Two identical gears in series sit in each foot gearbox of a toy robot, and every robot has two gearboxes: 800,000 gears a year. Each one slows the drive three to one.

- It turns freely on a fixed 1.5 mm steel pin between two bosses 6.1 mm apart. Measure from the first boss.
- It is driven by a 10-tooth pinion, module 0.5, 20 deg, shifted by +0.3 module, at 10 mm centres. That pinion covers at least 0 to 2.35 mm.
- It drives a 30-tooth gear of the same module, shifted by -0.3, also at 10 mm centres. Depending on the place, that gear lies at 2.65 to 4.65 mm or at 2.75 to 5.75 mm.
- Worst tooth force on the driven gear: 8.4 N, at the 3 mm wide one.
- Up to about 1,150 rpm under load, both ways, greased once for life.

Acetal runs on a steel pin with little friction and moulds small teeth cleanly. At this volume injection moulding is the obvious way, and wheel and pinion come out as one piece, so no joint has to carry the torque.

Three to one at 10 mm centres and module 0.5 gives 30 and 10 teeth. A 10-tooth pinion would be badly undercut, so it is shifted by +0.3. The wheel is shifted by -0.3, which keeps the centres at 10 mm.

The wheel is 2 mm wide and the pinion 3.8 mm, 5.8 mm in all. That leaves 0.3 mm of end play and covers the driven gear in both places. With 3 mm in mesh and a form factor of about 0.25, the tooth sees 8.4 / (3 x 0.5 x 0.25) = 22 MPa, well below acetal's yield.

The bore is 1.62 mm at the pinion's end and opens slightly toward the wheel, so the core pin draws.

The model, in CadQuery:

```python
"""Double gear."""

import math
import cadquery as cq


def tan(degrees):
    return math.tan(math.radians(degrees))


def polar(radius, degrees):
    return radius * math.cos(math.radians(degrees)), radius * math.sin(math.radians(degrees))


def peg(d, z0, z1, draft):
    """A round peg, d across at z0 and narrower by its draft at z1."""
    lean = tan(draft) * abs(z1 - z0)
    profile = [(0, z0), (d / 2, z0), (d / 2 - lean, z1), (0, z1)]
    return cq.Workplane("XZ").polyline(profile).close().revolve(360, (0, 0), (0, 1))


MODULE = 0.5
PINION_TEETH = 10
WHEEL_TEETH = 30
SHIFT = 0.3
BACKLASH = 0.05
GEAR_PIN_D = 1.5
GEAR_W = 2
PINION_W = 3.8


def involute(angle):
    return math.tan(angle) - angle


def tooth_half_angle(module, teeth, shift, radius):
    pitch, alpha = module * teeth / 2, math.radians(20)
    thick = module * (math.pi / 2 + 2 * shift * math.tan(alpha)) - BACKLASH * module / MODULE
    return thick / pitch / 2 + involute(alpha) - involute(math.acos(min(pitch * math.cos(alpha) / radius, 1)))


def teeth_on(module, teeth, shift, z0, z1):
    """A spur gear of 20 degrees, with a tooth on +x."""
    pitch = module * teeth / 2
    root, tip = pitch + module * (shift - 1.25), pitch + module * (shift + 0.95)
    low = max(pitch * math.cos(math.radians(20)), root + 0.05)
    middle = low + 0.45 * (tip - low)

    def on(radius, way, k):
        return polar(radius, 360 * k / teeth + way * math.degrees(tooth_half_angle(module, teeth, shift, radius)))

    profile = cq.Workplane("XY", origin=(0, 0, z0)).moveTo(*on(root, -1, 0))
    for k in range(teeth):
        if k:
            profile = profile.lineTo(*on(root, -1, k))
        profile = (
            profile.lineTo(*on(low, -1, k))
            .threePointArc(on(middle, -1, k), on(tip, -1, k))
            .lineTo(*on(tip, 1, k))
            .threePointArc(on(middle, 1, k), on(low, 1, k))
            .lineTo(*on(root, 1, k))
        )
    return profile.close().extrude(z1 - z0)


def running_bore(d, z0, z1):
    return peg(d + 0.12, z1 + 0.1, z0 - 0.1, draft=-0.3)


result = (
    teeth_on(MODULE, WHEEL_TEETH, -SHIFT, 0, GEAR_W)
    .union(teeth_on(MODULE, PINION_TEETH, SHIFT, GEAR_W, GEAR_W + PINION_W))
    .cut(running_bore(GEAR_PIN_D, 0, GEAR_W + PINION_W))
)
```
